In the inlet of a small diffusion pump, this shade must block every straight path from the hot top nozzle to the vacuum chamber, and still let gas down past it. It is fixed by one 3 mm rivet under the flat centre of a dish, which is the datum; gas enters through eight 9 mm holes in the dish whose edges reach 17.4 mm from the axis, the nozzle's 30 mm cap begins 12 mm down and ends in the nozzle's lip 30.5 mm down, and the barrel round it has a 50 mm bore. A spring of 8 mm outside diameter pushes up round the rivet's head with 11 N. The yearly 1,000 do not pay for press dies.

Size follows from a simple rule: a straight line from a hole within 17.4 mm of the axis to a nozzle within 15 mm never leaves a 17.4 mm circle. A rim of 17.8 mm radius, 35.5 mm across, therefore blocks them all. Between rim and barrel 9.7 cm2 stays open, nearly twice the 5.1 cm2 of the dish's holes. The gas must pass both in turn, so together they count as roughly 5.1 x 9.7 / (5.1 + 9.7) = 3.3 cm2: the shade takes about a third off what the holes alone would pass.

The sides fall at 50 degrees and bring the rim just below the top of the cap, so the cone covers it like a hat with room for the spring inside. The flat centre seats the rivet and the spring.

It is spun over a mandrel from 1 mm aluminium 3003-H14, which is soft enough to flow and needs no die. The 3 mm inner bend radius, three times the thickness, suits that process. The rivet hole is 3.1 mm.

The part in OpenSCAD (millimetres):

```openscad
// Baffle cone, drawn upside down: the face at z = -1 lies against the dish,
// and the sides, which rise here, fall in the pump.

$fn = 96;

BAFFLE_T = 1;
BAFFLE_BEND = 3;
DISH_FLAT_R = 7;
CONE_R = 17;
CONE_SLOPE = 50;
RIVET_HOLE = 3.1;
CONE_LINE = [
    [RIVET_HOLE / 2, 0],
    [DISH_FLAT_R, 0],
    [CONE_R, (CONE_R - DISH_FLAT_R) * tan(CONE_SLOPE)]
];

BEND_STEPS = 16;

// The line with its corner bent to BAFFLE_BEND, moved out by t
function mandrel(line, t = 0) =
    let (centre = line[1] + BAFFLE_BEND * [-tan(CONE_SLOPE / 2), 1])
    concat(
        [line[0] + [0, -t]],
        [for (i = [0 : BEND_STEPS])
            let (a = CONE_SLOPE * i / BEND_STEPS)
            centre + (BAFFLE_BEND + t) * [sin(a), -cos(a)]],
        [line[2] + t * [sin(CONE_SLOPE), -cos(CONE_SLOPE)]]
    );

function reversed(points) = [for (i = [len(points) - 1 : -1 : 0]) points[i]];

rotate_extrude()
    polygon(concat(
        mandrel(CONE_LINE, BAFFLE_T),
        reversed(mandrel(CONE_LINE))
    ));
```
